One deck a year, to carry about 2 kg of electrics at a robot's front. Coordinates are x,y in mm from the robot's middle.

It lies on two slotted beams at x = ±262, with M5 screws at y = -462 and -255; M5 x 14 must reach 5 mm into them. A 20 mm rail under the front edge, y = -487 to -467, has cable ties, 1.2 thick, round it at x = -217, -83, 15, 164, 196. Keep behind y = -490.

Screw places:
- M4 from below: (-235,-287), (-95,-287), (-240,-334), (-210,-334)
- M4 cable clips: (-243,-360), (-28,-253), (213.5,-253)
- small units, feet 2 to 6 mm: relay (-228,-416±28); converter (-108±32,-360); drivers x = 55, 103, 151, y = -305±43; controller (114±20,-400); stop board (194±23,-388±20); panel (-83±81,-468)

Live terminals stand close above it.

Plywood insulates below live terminals and takes tapping screws, so the small units' eighteen holes are plain 2.2 mm pilots without nuts or inserts. The board is sawn to 608 x 247 mm and drilled.

The 9 mm thickness suits the screws. An M5 x 14 leaves the 5 mm asked for in the beams, and a 2.9 x 9.5 screw through a 2 mm foot stays inside the wood. Across the 524 mm between beams, 2 kg bends it less than 1 mm.

Five grooves, 8 mm wide and 1.5 mm deep, run in from the front edge on the underside. They clear the 1.2 mm ties, so the board lies flat on the rail. Units screwed from below and cable clips get 4.5 mm through holes, and the beams' screws 5.5 mm.

The model, in CadQuery:

```python
"""Upper deck."""

import math
import cadquery as cq

BOTH = (-1, 1)
CLEAR = {2.5: 2.9, 3: 3.4, 4: 4.5, 5: 5.5, 6: 6.6}
PILOT = 2.2
CELL = 20
DECK_ARM_X, DECK_FRONT = 262, -487
DECK_LEFT, DECK_RIGHT, DECK_REAR, DECK_T = -275, 333, -240, 9
DECK_SCREW_YS = (-462, -255)
DECK_TIES, TIE_GROOVE = ((-217, 0), (-83, 60), (15, 0), (164, 60), (196, 0)), (8, 1.5)  # the ties round the deck's rail: x and length of the tail
SUPPLY_AT, SUPPLY_SCREWS = (-165, -287), ((-70, 0), (70, 0))
LOGIC_SUPPLY_AT, LOGIC_SUPPLY_SCREWS = (-235, -334), ((-5, 0), (25, 0))
RELAY_AT, RELAY_SCREWS = (-228, -416), ((0, -28), (0, 28))
CONVERTER_AT, CONVERTER_SCREWS = (-108, -360), ((-32, 0), (32, 0))
DRIVER_XS, DRIVER_Y, DRIVER_SCREWS = (55, 103, 151), -305, ((0, -43), (0, 43))
CONTROLLER_AT, CONTROLLER_SCREWS = (114, -440), ((-20, 40), (20, 40))
STOP_BOARD_AT = (194, -388)
STOP_BOARD_SCREWS = (46, 40)
CLIPS = ((8, (-243, -372), 90), (8, (-40, -253), 0), (5, (224, -253), 180))
PANEL_X = -83
PANEL_SCREWS = ((-81, 19), (81, 19))


def square_of(w, h=None):
    return [(i * w / 2, j * (h or w) / 2) for i in BOTH for j in BOTH]


def shifted(at, points):
    return [(at[0] + x, at[1] + y) for x, y in points]


DECK_SCREWS = [(side * DECK_ARM_X, y) for side in BOTH for y in DECK_SCREW_YS]
DECK_PILOTS = [*shifted(RELAY_AT, RELAY_SCREWS), *shifted(CONVERTER_AT, CONVERTER_SCREWS), *(p for x in DRIVER_XS for p in shifted((x, DRIVER_Y), DRIVER_SCREWS)),
               *shifted(CONTROLLER_AT, CONTROLLER_SCREWS), *shifted(STOP_BOARD_AT, square_of(*STOP_BOARD_SCREWS)), *shifted((PANEL_X, DECK_FRONT), PANEL_SCREWS)]


def clip_screw(d):
    return d / 2 + 8


def clip_hole(d, at, turn):
    angle = math.radians(turn)
    return (at[0] + clip_screw(d) * math.cos(angle), at[1] + clip_screw(d) * math.sin(angle))


deck = (
    cq.Workplane("XY")
    .box(DECK_RIGHT - DECK_LEFT, DECK_REAR - DECK_FRONT, DECK_T, centered=False)
    .translate((DECK_LEFT, DECK_FRONT, -DECK_T))
)

for x, _ in DECK_TIES:
    groove = (
        cq.Workplane("XY", origin=(x, DECK_FRONT + CELL / 2, -DECK_T))
        .rect(TIE_GROOVE[0], CELL + 12)
        .extrude(TIE_GROOVE[1])
        .edges("|Z")
        .fillet(3.5)
    )
    deck = deck.cut(groove)

deck = (
    deck
    .pushPoints(DECK_SCREWS)
    .hole(CLEAR[5])
    .pushPoints(shifted(SUPPLY_AT, SUPPLY_SCREWS) + shifted(LOGIC_SUPPLY_AT, LOGIC_SUPPLY_SCREWS))
    .hole(CLEAR[4])
    .pushPoints(DECK_PILOTS)
    .hole(PILOT)
    .pushPoints([clip_hole(*clip) for clip in CLIPS])
    .hole(CLEAR[4])
)

result = deck
```
